- Eight M6 bolts hold a simulator's seat board to three plastic cross pipes. This part keeps each bolt tight without crushing what it passes through.
- From the top, each bolt goes through a thick steel washer of 17 mm, 18 mm of plywood, a plastic saddle, the 50 mm pipe and a second saddle, and ends on steel.
- The saddles' flat faces are 58 mm apart, so 76 mm lies between the two steel faces.
- Holes are 10.2 mm in the board and pipe, and 10.4 mm in the saddles.
- The bolts are tightened to 8 N m, and the saddles must still grip the pipe.
- The seat shakes from side to side in use, in a dry room.
- Eight a year.

At 8 N m an M6 bolt pulls with about 8/(0.2 x 0.006) = 6.7 kN. Straight onto plywood, a 17 mm washer would press with some 46 MPa around the 10.2 mm hole and sink in, and the bolt would work loose as the seat shakes. A steel tube around the bolt takes that force instead.

Precision tube of 10 x 1.5 mm fits the holes and leaves a 7 mm bore for the bolt. Its section is 40 mm², so the preload stresses it to 166 MPa, below the 235 MPa at which S235 yields.

The length does the fine work. At its nominal 75.7 mm the sleeve is 0.3 mm shorter than the stack. The bolt first squeezes the saddles onto the pipe by that much, and then closes steel on steel. But plywood sold as 18 mm can be 0.5 mm thinner or more. A sleeve of a fixed 75.7 mm would then stand 0.2 mm or more proud of the stack, and the saddles would stay loose on the pipe. So each sleeve is sawn to suit its own hole, as the board's thickness also varies from place to place: press board, saddles and pipe together by hand, measure the stack through the bolt's hole, and make that hole's sleeve 0.3 mm shorter. The program draws the sleeve for a board of exactly 18 mm.

Sawn square, deburred inside and out and blackened, the sleeve needs nothing else.

The part in build123d (millimetres):

```python
"""Seat sleeve."""

from build123d import *

FROM_BASE = (Align.CENTER, Align.CENTER, Align.MIN)
PLY = 18  # nominal: each sleeve is sawn SLEEVE_SHORT below the stack measured at its own hole
HUB_D = 58
SLEEVE_D = 10
SLEEVE_WALL = 1.5
SLEEVE_SHORT = 0.3  # the saddles grip the pipe before the bolt closes on its sleeve
HEAD_POCKET = (20, 8)
PIVOT_BLOCK_W = 69
SLEEVES = {"Seat sleeve": PLY + HUB_D - SLEEVE_SHORT, "Shelf sleeve": 2 * PLY - HEAD_POCKET[1] + HUB_D - SLEEVE_SHORT,
           "Short sleeve": HUB_D - SLEEVE_SHORT, "Block sleeve": PIVOT_BLOCK_W}


def ring(bore, outside, thick):
    with BuildPart() as part:
        Cylinder(outside / 2, thick, align=FROM_BASE)
        Hole(bore / 2)
    return part.part


name = "Seat sleeve"

result = ring(SLEEVE_D - 2 * SLEEVE_WALL, SLEEVE_D, SLEEVES[name])
```
